Design the arm that carries a drone's motor. All distances run from its inner end.

The hinge's sleeve, bore 14.06 mm, grips the first 19 mm. A 2.5 mm dowel on top, 2.5 mm from the end, keeps the arm from turning. The motor's axis is at 235 mm. Its clamps have 14 mm saddles, each 6 mm wide, centred at 213.5 and 256.5 mm, with pegs above and below, 2 mm in diameter and 0.8 mm high. Motor leads, 5 mm as a bundle, run inside the arm.

Thrust is 9 N, a knock 25 N, both upward at the motor. In flight the motor may move 2 mm. The first batch is only for handling and must come from our stock, which has no carbon fibre; the flying arms follow in the same sizes. We make 1,800 a year.

Sleeve and saddles ask for 14 mm outside. A 1 mm wall leaves 12 mm inside, ample for the leads. I saw the tube to 260 mm, which passes the outer clamp by 0.5 mm.

From stock it is phenolic laminate. A knock gives 25 x 216 / 124 = 44 MPa at the sleeve's mouth. Thrust bends it by 9 x 216³ / (3 x 8,000 x 868) = 4.4 mm at about 8 GPa, so this batch must not fly. In carbon-epoxy tube of 70 GPa the same size bends 0.5 mm.

The inner end has a notch on top, 2.55 mm wide and 4 mm deep, for the dowel. Holes of 2.05 mm go through top and bottom at 213.5 and 256.5 mm for the pegs. The 0.05 mm of play lets the arm turn about 0.2 degrees each way at each end. Notch and holes are in line, so they are best cut in one holding.

The part in build123d (millimetres):

```python
"""Arm tube. The notch is on top, at -X, and in line with the holes for the clamps' pegs."""

import math
from build123d import *

WHEELBASE = 680  # between opposite propeller seats
DIHEDRAL = 4  # the arms rise toward their tips
PIVOT_R = 100
PIVOT_DROP = 5
TUBE_D, TUBE_WALL, TUBE_START, TUBE_L = 14, 1, 8, 260
TUBE_Z = PIVOT_DROP
DOWEL_D = 2.5
KEY_PLAY, NOTCH_L = 0.05, 4
BOX_PLATE = 1.5
CLAMP_H = 9
CLAMP_X = 21.5
PEG_D = 2
MOTOR_H = 19
MOTOR_Z = TUBE_Z + CLAMP_H + BOX_PLATE
TILT = math.radians(DIHEDRAL)
MOTOR_X = round((WHEELBASE / 2 - PIVOT_R + (MOTOR_Z + MOTOR_H) * math.sin(TILT)) / math.cos(TILT))
PEG_HOLES = [MOTOR_X + s * CLAMP_X - TUBE_START for s in (-1, 1)]


def tube(d, wall, length):
    with BuildPart() as part:
        with BuildSketch():
            Circle(d / 2)
            Circle(d / 2 - wall, mode=Mode.SUBTRACT)
        extrude(amount=length)
    return part.part


blank = tube(TUBE_D, TUBE_WALL, TUBE_L)
with BuildPart() as arm:
    add(blank)
    with BuildSketch(Plane.YZ):
        SlotOverall(2 * NOTCH_L, DOWEL_D + KEY_PLAY, rotation=90)
    extrude(amount=-TUBE_D, mode=Mode.SUBTRACT)
    with BuildSketch(Plane.YZ):
        with Locations([(0, z) for z in PEG_HOLES]):
            Circle((PEG_D + KEY_PLAY) / 2)
    extrude(amount=TUBE_D, both=True, mode=Mode.SUBTRACT)

result = arm.part
```
